The frame of a flying camera dolly is closed at the bottom by a bar from which the camera head hangs. Ten a year.

Datum: the bar's centre, x along it.
- Corner blocks: 40 mm square, their shoulders at x = ±234. A spigot 35.7 mm square and 48 mm long reaches inward from each. It has M5 threads front and back, 10 and 38 mm from the shoulder.
- Camera head: a flat plate against the bar's underside, held by two vertical M6 through bolts at x = -75 and 143.
- Load: 15 kg hanging at x = 0. The bar must hold ten times that.
- The bolts will be fully tightened and must stay tight.
- It flies in rain, so water must not stay inside.
- Weight matters.

A 40 × 40 × 2 mm tube of 6063-T6 slides over the spigots with 0.3 mm of play and lies flush with the corner blocks. I saw it to 468 mm and drill it; no other shaping is needed.

Ten times the load is 1.5 kN, shared by the two bolts. The bending moment is highest at x = -75, about 119 N m. With the bolt holes taken out, the section modulus is about 3,000 mm³, so the bar's bending stress is near 40 MPa, and for that a 2 mm wall is ample.

Tightened M6 bolts would crush such a wall. The lower wall is therefore opened to 10.1 mm at each bolt, so a 10 mm spacer can be pushed in against the upper wall to take the clamping force. The camera head then hangs from the upper wall alone. At ten times the load the bolt at x = -75 pulls on it with 1.5 kN × 143 / 218, about 1 kN. This bends the wall round the bolt's head at some 200 MPa, past the alloy's yield of 170 MPa, so it may dent there. It gives way only at about 4π × 170 MPa × (2 mm)² / 4 = 2.1 kN, so it holds. The corner screws have 5.5 mm holes front and back. A 5 mm hole in the underside at x = -170 drains the tube.

CAD program (build123d, mm):

```python
"""Bottom bar."""

from functools import cache
from build123d import *

X, Y, Z = Vector(1, 0, 0), Vector(0, 1, 0), Vector(0, 0, 1)
CLEAR = {2.5: 2.9, 3: 3.4, 4: 4.5, 5: 5.5, 6: 6.6}  # ISO 273
TUBE, TUBE_WALL = 40, 2
UPRIGHT_X = 255
CORNER_LIP = 1
CORNER_SCREWS = (10, 38)  # from a tube's end
BAR_HALF = UPRIGHT_X - TUBE / 2 - CORNER_LIP
BAR_DRAIN_D, BAR_DRAIN_X = 5, -170
SLEEVE_D = {5: 8, 6: 10}  # spacers that keep through bolts from crushing a tube
PLATE_BOLTS = (-75, 143)
HIGH = Align.MAX
MID = Align.CENTER
DOWN = (MID, MID, HIGH)


def spots(way, *points):
    """Places on a face that looks along way."""
    return [Location(Plane(point, z_dir=way)) for point in points]


def drill(at, d, depth):
    with Locations(*at):
        Cylinder(d / 2, depth, align=DOWN, mode=Mode.SUBTRACT)


SIDE = Plane.YZ


def tube(plane, length):
    with BuildSketch(plane) as wall:
        Rectangle(TUBE, TUBE)
        Rectangle(TUBE - 2 * TUBE_WALL, TUBE - 2 * TUBE_WALL, mode=Mode.SUBTRACT)
    extrude(wall.sketch, length)


def sleeves(bolts, way):
    return spots(way, *[X * x + way * TUBE / 2 for x in bolts])


def bar(bolts, m, outside, holes):
    """holes: place and diameter of those that go through one wall."""
    with BuildPart() as part:
        tube(SIDE.offset(-BAR_HALF), 2 * BAR_HALF)
        drill(spots(Y, *[(side * (BAR_HALF - s), TUBE / 2, 0) for s in CORNER_SCREWS for side in (-1, 1)]), CLEAR[5], TUBE)
        drill(spots(Z, *[(x, 0, TUBE / 2) for x in bolts]), CLEAR[m], TUBE)
        drill(sleeves(bolts, outside), SLEEVE_D[m] + 0.1, TUBE_WALL)
        for at, d in holes:
            drill([at], d, TUBE_WALL)
    return part.part


@cache
def make_bottom_bar():
    return bar(PLATE_BOLTS, 6, -Z, [(spots(-Z, (BAR_DRAIN_X, 0, -TUBE / 2))[0], BAR_DRAIN_D)])


result = make_bottom_bar()
```
